This is the turning part of a wheel motor that gives 24 N m peak at up to 414 rpm; 20 a year. Heights run outward from the inner face of its two bearings (37 mm outside, 9 mm wide each, side by side). It must carry a magnet ring of 187 mm outside diameter from −9 to 9, round a stator with a 0.6 mm air gap; a pinion with a 32.07 mm shank and a 3 mm key from 18 to 27; and a sliding brake disc with a 44 mm hexagon from 1 to 12, for 10 N m. A seal runs on a 50 mm diameter at 21 to 25. Windings reach up to 13, a fixed brake 100 mm across up to 12, and the room ends at 200 mm diameter and, outside the seal, at 20.5.

The air gap is only 0.6 mm, so magnets and bearings have to share one rigid piece. I turn cup and hub together from 6061-T6. The magnets' own steel ring carries the flux, so the bell can be light.

The cup is 192 mm outside, 4 mm clear of its room. Its wall is 2.5 mm round the magnets, which are glued in: 24 N m on that seat is only 0.02 MPa of shear. The 4 mm floor starts 2 mm above the windings and has six 19 mm vents.

The hub's outside is milled to a hexagon of 43.9 mm, so the brake disc slides. At the flats 3.5 mm is left round the bearings, which are pressed into 36.98 mm. That 0.02 mm press alone would be too light: if the bell warms by 60 K, aluminium outgrows the steel by 0.026 mm here, and the outer rings would come loose and creep. So they are pressed in with bearing retaining compound, of medium strength, so that a puller still draws them without heat near the magnets.

The pinion's bore is 32.00 mm, a 0.07 mm press. If the bell warms by 60 K, aluminium outgrows the steel by about 0.02 mm, so it stays tight. A broached keyway backs it up.

For the seal's 50 mm seat bare 6061-T6 is too soft: the lip would wear a groove in it and let the gears' grease through to the brake. So the seat is hard anodised 0.05 mm thick and polished to Ra 0.4 µm. Half of that layer grows outward, so the seat is first turned to 49.95 mm. The rest of the bell is masked, and the bores and the hexagon keep their sizes.

The model, in FreeCAD:

```python
"""Rotor bell. z runs outward, and the inner face of the bearings, the brief's zero, is at z = 54."""

import math
import FreeCAD as App
import Part
from FreeCAD import Vector

BEARINGS = {6911: (55, 80, 13, 62.5), 6203: (17, 40, 12, 24.4), 6904: (20, 37, 9, 26), 6001: (12, 28, 8, 17.1)}  # bore, outside, width, inner ring
N7 = 0.02  # the bearings' press, made with retaining compound
GEAR_SEAL = (50, 58, 4)  # its seat is hard anodised 0.05 thick and polished to Ra 0.4, and is drawn finished
MAGNET_Z = (45, 63)
MAGNET_RING_D = 187
ROTOR_HUB_D, ROTOR_HUB_Z, BELL_FLOOR_Z, BELL_STEP_D, BELL_VENTS = 48, (54.5, 81), 69, 179, (6, 66, 19)  # count, radius, diameter
PINION_KEY = (3, 8, 1.8, 1.4)
BRAKE_HEX = 44
BRAKE_HEX_END = 66.5
ROTOR_SEAT = BEARINGS[6904][1] - N7
ROTOR_BELL = [(ROTOR_SEAT, ROTOR_HUB_Z[0], 0.5), (MAGNET_RING_D, ROTOR_HUB_Z[0]), (MAGNET_RING_D, MAGNET_Z[0], 0.6), (192, MAGNET_Z[0], 0.4), (192, 73, 1), (GEAR_SEAL[0], 73),
              (GEAR_SEAL[0], ROTOR_HUB_Z[1], 1), (32, ROTOR_HUB_Z[1], 0.3), (32, 72), (ROTOR_SEAT, 72)]


def corners(profile):
    """A closed half section, (diameter, z) or (diameter, z, chamfer), as points (radius, 0, z)."""
    ring = [Vector(p[0] / 2, 0, p[1]) for p in profile]
    points = []
    for k, point in enumerate(ring):
        if len(profile[k]) == 3:
            points += [point + (ring[j % len(ring)] - point).normalize() * profile[k][2] for j in (k - 1, k + 1)]
        else:
            points.append(point)
    return points


def turned(profile):
    points = corners(profile)
    face = Part.Face(Part.makePolygon(points + [points[0]]))
    return face.revolve(Vector(0, 0, 0), Vector(0, 0, 1), 360)


def ring(outer, inner, low, high):
    base = Vector(0, 0, low)
    return Part.makeCylinder(outer / 2, high - low, base).cut(Part.makeCylinder(inner / 2, high - low, base))


def polar(radius, angle, z=0):
    return Vector(radius * math.cos(math.radians(angle)), radius * math.sin(math.radians(angle)), z)


def circle_of(count, radius, first=0, z=0):
    return [polar(radius, first + 360 * k / count, z) for k in range(count)]


def keyway(key, radius):
    return Part.makeBox(radius + key[3], key[0], 400, Vector(0, -key[0] / 2, -200))


count, radius, vent = BELL_VENTS
bell = turned(ROTOR_BELL)
for d, floor in ((MAGNET_RING_D, MAGNET_Z[1]), (BELL_STEP_D, BELL_FLOOR_Z)):
    bell = bell.cut(ring(d, ROTOR_HUB_D, ROTOR_HUB_Z[0], floor)).removeSplitter()

# the brake's disc slides on a hexagon
hex_points = circle_of(6, (BRAKE_HEX - 0.1) / 2 / math.cos(math.radians(30)), z=BRAKE_HEX_END - 20)
hexagon = Part.Face(Part.makePolygon(hex_points + [hex_points[0]])).extrude(Vector(0, 0, 20))
around = Part.makeCylinder(ROTOR_HUB_D, 20, Vector(0, 0, BRAKE_HEX_END - 20))
bell = bell.cut(around.cut(hexagon))

bell = bell.cut(keyway(PINION_KEY, 16))
for place in circle_of(count, radius, 30):
    bell = bell.cut(Part.makeCylinder(vent / 2, 100, place))

result = bell.removeSplitter()
Part.show(result)
```
